Backup batteries in the foot of a robot arm sit on a tray behind an opening in its side. This part closes the opening and carries the tray, so that both come out together. Datum: centre of the opening.
- Opening: 64 mm wide, 74 mm high, in a flat of 86 × 96 mm.
- Threads: four M4, 35 mm to each side and 40 mm above and below.
- A sponge seal between part and flat is held at 1 mm by spacers round the screws.
- Tray: hangs on two M4 studs that point inward, 16 mm to each side and 7 mm below the centre. It weighs a few hundred grams.
- No screw head or nut for the tray may show outside.
- Dust and coolant splashes, IP54.
- Needed: 400 a year.

A flat plate does this job. I laser-cut it from 2 mm DC01, 82 × 92 mm with 5 mm corners, and paint it. That overlaps the opening by 9 mm all round, which is the land for the seal, and stays inside the flat.

Four 4.5 mm holes take the M4 screws, each 6 mm from the edges. The spacers stop the screws from bowing the sheet into the sponge.

The tray's studs are clinched into two 4 mm holes. Clinching needs a ductile sheet, which is why I choose soft steel over a plastic plate. It leaves the outside nearly flush and needs no weld that would mark the paint.

The model, in build123d:

```python
"""Side plate."""

from build123d import *

CUT = Mode.SUBTRACT
CLEAR = {3: 3.4, 4: 4.5, 5: 5.5, 6: 6.6, 8: 9, 10: 11}
PANEL_SHEET = 2
HATCH_SIZE = (82, 92)
HATCH_SPOTS = [(y, z) for y in (-35, 35) for z in (-40, 40)]
TRAY_DROP = 31
TRAY_STUDS = [(-16, 24), (16, 24)]
studs = TRAY_STUDS

with BuildPart() as part:
    with BuildSketch():
        RectangleRounded(*HATCH_SIZE, 5)
        with Locations(*HATCH_SPOTS):
            Circle(CLEAR[4] / 2, mode=CUT)
        for y, z in studs:
            with Locations((y, z - TRAY_DROP)):
                Circle(2, mode=CUT)
    extrude(amount=PANEL_SHEET)

result = part.part
```
